- Sits on the crossbar over a honey drum and holds the hinge pins of two lids, one on each side. One at each end of the bar: 3,000 a year, all alike.
- Datum: the bar's top face and centreline, at the middle of the lid hooks. The bar is 38.1 mm wide.
- Two pins, 6 x 65 mm, lie parallel to the bar, 29 mm each side of the centreline and 1 mm below the bar's top.
- Each lid has a 29 mm wide hook round its pin, with 6.3 mm outside radius, and needs free swing.
- The drum's rim lies 10 mm below the bar's top.
- An M6 stud stands 33.1 mm outward of the datum. At the crank end only, an M6 screw also passes 9 mm inward of it.
- There a bearing pedestal with a 68 x 40 mm foot is clamped on top. It brings up to 230 N across the bar, 50 mm above it.
- Honey and washing.

One end of the bar offers a single fastener, so the block must not rely on screws to stay square. Two short skirts, 3 mm deep, straddle the bar with 0.1 mm play on each side and stop it from turning.

The top is a flat saddle 4.5 mm thick and 40 mm wide, carried outward past the hinge to take the stud. The pedestal's foot clamps it flat against the bar, so its load passes through as pressure.

Each pin sits in two lugs 16 mm long, with a 31 mm gap that gives the hook 1 mm each side. The lugs have a 7 mm radius: 4 mm of wall round the pin, and 2 mm of air above the rim. Between them the block stays within 21 mm of the centreline, clear of the hooks.

Glass-filled nylon, injection-moulded, gives all this in one shot. The mould parts through the pins' axes, the lugs taper by 0.6 degrees both ways, and side cores form the pin holes.

CAD program (FreeCAD, mm):

```python
"""Hinge block. A saddle over the crossbar, with two lugs for each lid; the pivots are at z = 0."""

import math

import FreeCAD as App
import Part
from FreeCAD import Vector

INCH = 25.4
LIGHT = 0.61
DRAFT = 0.6  # degrees, of the moulds
M6_HOLE = 6.6
DRUM_R = 262.5
RIM_Z = 966
BORE_R = DRUM_R - LIGHT
STUD_WIRE = 5.4
STUD_X = BORE_R - STUD_WIRE / 2 - 0.05
BAR_W = 1.5 * INCH
BAR_Z = 976
LID_T = 3
KNUCKLE_BEND = 3
KNUCKLE_LEG = 3
PIVOT_Y = 29
PIVOT_Z = RIM_Z + LID_T + KNUCKLE_BEND + KNUCKLE_LEG
HINGE_PIN_D = 6
HINGE_X, HINGE_L, HINGE_TAIL, HINGE_T, LUG_L, LUG_R, SKIRT_T, SKIRT_H = 226, 63, 11, 4.5, 16, 7, 2, 3
KNUCKLE_L = HINGE_L - 2 * LUG_L - 2
BOX_W = 40
PEDESTAL_BOLT_X = 217

seat = BAR_Z - PIVOT_Z
top = seat + HINGE_T
top_y = PIVOT_Y - math.sqrt(LUG_R**2 - top**2)  # where the lug's round meets the top
foot_y = PIVOT_Y - LUG_R
seat_y = foot_y - seat * math.tan(math.radians(2 * DRAFT))


def strip(x):
    """A strip across the block, centred on x, that narrows up and down from z = 0."""
    h = 2 * LUG_R
    wide = LUG_L / 2
    narrow = wide - h * math.tan(math.radians(DRAFT))
    outline = [(-wide, 0), (-narrow, -h), (narrow, -h), (wide, 0), (narrow, h), (-narrow, h), (-wide, 0)]
    wire = Part.makePolygon([Vector(x + dx, -2 * PIVOT_Y, z) for dx, z in outline])
    return Part.Face(wire).extrude(Vector(0, 4 * PIVOT_Y, 0))


def rounded_rect(length, width, r, z):
    """A wire centred on the plate, with corners of radius r."""
    cx = HINGE_TAIL / 2
    x, y = length / 2, width / 2
    k = r * (1 - math.sqrt(0.5))

    def p(px, py):
        return Vector(cx + px, py, z)

    return Part.Wire([
        Part.LineSegment(p(-x + r, -y), p(x - r, -y)).toShape(),
        Part.Arc(p(x - r, -y), p(x - k, -y + k), p(x, -y + r)).toShape(),
        Part.LineSegment(p(x, -y + r), p(x, y - r)).toShape(),
        Part.Arc(p(x, y - r), p(x - k, y - k), p(x - r, y)).toShape(),
        Part.LineSegment(p(x - r, y), p(-x + r, y)).toShape(),
        Part.Arc(p(-x + r, y), p(-x + k, y - k), p(-x, y - r)).toShape(),
        Part.LineSegment(p(-x, y - r), p(-x, -y + r)).toShape(),
        Part.Arc(p(-x, -y + r), p(-x + k, -y + k), p(-x + r, -y)).toShape(),
    ])


def at(y, z):
    return Vector(-HINGE_L, y, z)


profile = Part.Wire([
    Part.LineSegment(at(-top_y, top), at(top_y, top)).toShape(),
    Part.Arc(at(top_y, top), at(PIVOT_Y + LUG_R, 0), at(foot_y, 0)).toShape(),
    Part.LineSegment(at(foot_y, 0), at(seat_y, seat)).toShape(),
    Part.LineSegment(at(seat_y, seat), at(-seat_y, seat)).toShape(),
    Part.LineSegment(at(-seat_y, seat), at(-foot_y, 0)).toShape(),
    Part.Arc(at(-foot_y, 0), at(-PIVOT_Y - LUG_R, 0), at(-top_y, top)).toShape(),
])
bar = Part.Face(profile).extrude(Vector(2 * HINGE_L, 0, 0))
lugs = [bar.common(strip(x)) for x in (-(HINGE_L - LUG_L) / 2, (HINGE_L - LUG_L) / 2)]

plate_l = HINGE_L + HINGE_TAIL - 1
inset = HINGE_T * math.tan(math.radians(DRAFT))
plate = Part.makeLoft(
    [
        rounded_rect(plate_l, BOX_W, 1, seat),
        rounded_rect(plate_l - 2 * inset, BOX_W - 2 * inset, 1 - inset, top),
    ],
    True,
    True,
)

# skirts that locate it on the crossbar
saddle_l = KNUCKLE_L - 2
saddle_w = BAR_W + 2 * SKIRT_T
saddle = Part.makeBox(saddle_l, saddle_w, HINGE_T - 1, Vector(-saddle_l / 2, -saddle_w / 2, seat))
skirt_w = SKIRT_T - 0.1
skirts = [
    Part.makeBox(saddle_l, skirt_w, SKIRT_H, Vector(-saddle_l / 2, y, seat - SKIRT_H))
    for y in (-saddle_w / 2, saddle_w / 2 - skirt_w)
]
block = plate.multiFuse(lugs + [saddle] + skirts).removeSplitter()

bolts = [
    Part.makeCylinder(M6_HOLE / 2, 2 * LUG_R, Vector(x - HINGE_X, 0, 0))
    for x in (STUD_X, PEDESTAL_BOLT_X)
]
pins = [
    Part.makeCylinder(HINGE_PIN_D / 2, 2 * HINGE_L, Vector(-HINGE_L, y, 0), Vector(1, 0, 0))
    for y in (-PIVOT_Y, PIVOT_Y)
]

result = block.cut(bolts + pins).removeSplitter()
Part.show(result)
```
